A fork carriage has a 25 thick front plate with large windows. Outside each outer window only a strip 30 wide is left, and this piece stiffens it.

- Datum: x back from the plate's front face, y from the centreline, z from the floor with the carriage lowered.
- Plate: rear face x 25, z 30 to 565, outer edge y 335. The window runs from y 180 to 305 and z 230 to 440.
- Make the strip at least twice as stiff against front-to-back bending.
- The carriage passes lifting rams whose collars come forward to x 43.
- When the truck brakes, the load can lean back on each edge with 1.4 kN.
- Quantity: 1,200 a year.

Depth adds the most stiffness, but the ram collars leave only 18 behind the plate. A bar 12 deep takes most of that and passes the collars with 6 to spare.

The bar is S355, 20 wide, sawn to 505 and welded to the plate's rear face, flush with its outer edge. It runs from z 45 to z 550, well past both ends of the window, and stops 15 short of the plate's ends.

The bare strip, 30 x 25, has a second moment of 39,000 mm⁴. With the bar it has 104,000 mm⁴, or 2.7 times as much.

Strength was never the question. Over the 210 high window, 1.4 kN gives the bare strip only 1,400 x 210 / 8 = 37 Nm, or 12 MPa. Sawn flat bar is therefore enough, with no machining.

CAD program (CadQuery, mm):

```python
"""Frame edge.

x runs back from the face welded to the plate, y from the middle of the bar's width, z up from its lower end.
This origin lies at x 25, y 325, z 45 from the brief's datum.
"""

import cadquery as cq

EDGE_T = 12
EDGE_W = 20
FRAME_Z = 30
FRAME_TOP = 565

result = cq.Workplane("XY").box(EDGE_T, EDGE_W, FRAME_TOP - FRAME_Z - 30, centered=(False, True, False))
```
